A hub motor's fixed 16 mm shaft lies in an open groove under an aluminium bracket, and this part closes the groove from below and keeps the shaft from turning. The shaft has a flat 7 mm under its axis; the bracket's foot, 44 mm along the shaft and 50 mm across, lies 6.5 mm under the axis and has four M6 threads, 24 mm apart along the shaft and 32 across. The motor's peak torque is 10 N m in either direction, and the screws are tightened to 3 N m. The bracket rides up and down on springs inside a notch 54 mm wide across the shaft, close to wet floors. Each robot has two driven wheels, so 600 are needed a year.

The flat lies 0.5 mm below the bracket's foot, so a plain flat plate touches the shaft first and every bit of screw force goes into the flat. No groove has to be milled.

At 3 N m an M6 screw pulls with roughly 3 / (0.2 x 0.006) = 2,500 N, so four give 10,000 N. The flat is 7.7 mm wide, and turning the shaft means tipping it over one edge: 10,000 x 3.9 mm = 39 N m, against the motor's 10.

That force bends the plate over the 32 mm between the screws. At 8 mm thick the stress is 10,000 x 32/4 / (44 x 8²/6) = 170 MPa. At 6 mm it would be about 300, above the 235 MPa yield of mild steel.

The outline matches the foot, 44 x 50 mm, and leaves 2 mm to each side of the notch. The cap is laser-cut, tumbled, and zinc-plated against mop water.

CAD program (FreeCAD, mm):

```python
"""Shaft cap. Bears on the shaft's flat, and so takes the motor's torque."""

import FreeCAD as App
import Part
from FreeCAD import Vector

BRACKET_W = 44
BRACKET_BOSS = 50
BRACKET_R = 4
CAP_T, CAP_SCREWS = 8, [(x, y) for x in (-12, 12) for y in (-16, 16)]
CLEAR = {3: 3.4, 4: 4.5, 5: 5.5, 6: 6.6, 8: 9}  # ISO 273, medium


def bore(piece, spots, d):
    """Holes along z, right through the piece being built."""
    return piece.cut([Part.makeCylinder(d / 2, 3000, Vector(x, y, -1500)) for x, y in spots])


cap = Part.makeBox(BRACKET_W, BRACKET_BOSS, CAP_T, Vector(-BRACKET_W / 2, -BRACKET_BOSS / 2, 0))
upright = [e for e in cap.Edges if e.BoundBox.ZLength > CAP_T / 2]
cap = cap.makeFillet(BRACKET_R, upright)
cap = bore(cap, CAP_SCREWS, CLEAR[6])

result = cap
Part.show(result)
```
